- Turns a servo's motion into the push and pull of a link that rolls a camera gimbal.
- Servo shaft: 25-tooth spline, 5.9 mm over the teeth and 5.4 mm at the roots, with an M3 thread in its end. The fixed boss round it ends 3.8 mm below the shaft's tip.
- Retaining screw: M3 × 6 with a 9 × 0.8 mm washer.
- Link: pivots on a shoulder screw 18 mm from the servo's axis. The screw's M3 thread is 4 mm long.
- Torque: 1 N m at stall, in both directions, with constant small corrections. Any play shows in the picture.
- Quantity: 200 a year.

At stall the link pulls with 1 / 0.018 = 56 N when it is square to the arm, and with more when it slants. It also reverses all the time. A metal arm keeps its teeth tight under that, so I laser-cut the outline from 4 mm aluminium plate. The spline is then rotary-broached, with only 0.03 mm of play.

The socket is 2.8 mm deep, which leaves 1 mm above the servo's fixed boss. A 1.2 mm web closes it. The retaining screw clamps that web onto the end of the shaft, so the arm can't rock or creep off. After the washer and web, 4 mm of the screw is left for the thread.

A rotary broach can't cut teeth right down to the web: its chips would have nowhere to go, and would hold the shaft off the web. So the socket has a groove at its floor, 6.2 mm across and 0.6 mm high, milled before the broaching. The chips break off there and are blown out. That leaves 2.2 mm of teeth and the full web.

The hub is 12 mm across, leaving 2.9 mm of metal outside the groove, and tapers to 8 mm round the link's hole. That hole is threaded through the full 4 mm, the length of the shoulder screw's thread.

CAD program (CadQuery, mm):

```python
"""Servo arm."""

import math
import cadquery as cq

M3_CLEAR = 3.3
SPLINE_D = 5.9
SPLINE_ROOT = 5.4
SPLINE_TEETH = 25
SPLINE_PLAY = 0.03
SPLINE_SOCKET, SPLINE_WEB = 2.8, 1.2  # the screw clamps the web on the spline's end
GROOVE_D, GROOVE_H = 6.2, 0.6  # at the socket's floor; the broach runs out into it
HORN_R = 18
LEVER_T = SPLINE_SOCKET + SPLINE_WEB


def polar(r, angle):
    return r * math.cos(math.radians(angle)), r * math.sin(math.radians(angle))


def lever(big, small, length):
    """Two circles, of these diameters, with their tangents."""
    a = math.degrees(math.acos((big - small) / 2 / length))
    (x0, y0), (x1, y1) = polar(big / 2, a), polar(small / 2, a)
    return (
        cq.Workplane("XY")
        .moveTo(x0, y0)
        .threePointArc((-big / 2, 0), (x0, -y0))
        .lineTo(length + x1, -y1)
        .threePointArc((length + small / 2, 0), (length + x1, y1))
        .close()
    )


def spline_points(play=0):
    """The 25-tooth servo spline."""
    return [polar(((SPLINE_D, SPLINE_ROOT)[k % 2] + play) / 2, 180 * k / SPLINE_TEETH) for k in range(2 * SPLINE_TEETH)]


spline = cq.Workplane("XY").polyline(spline_points(SPLINE_PLAY)).close().extrude(SPLINE_SOCKET)
groove = cq.Workplane("XY", origin=(0, 0, SPLINE_SOCKET - GROOVE_H)).circle(GROOVE_D / 2).extrude(GROOVE_H)

arm = (
    lever(12, 8, HORN_R)
    .extrude(LEVER_T)
    .cut(spline)
    .cut(groove)
    .faces(">Z")
    .workplane(origin=(0, 0, LEVER_T))
    .hole(M3_CLEAR)
    .center(HORN_R, 0)
    .hole(3)
)

result = arm
```
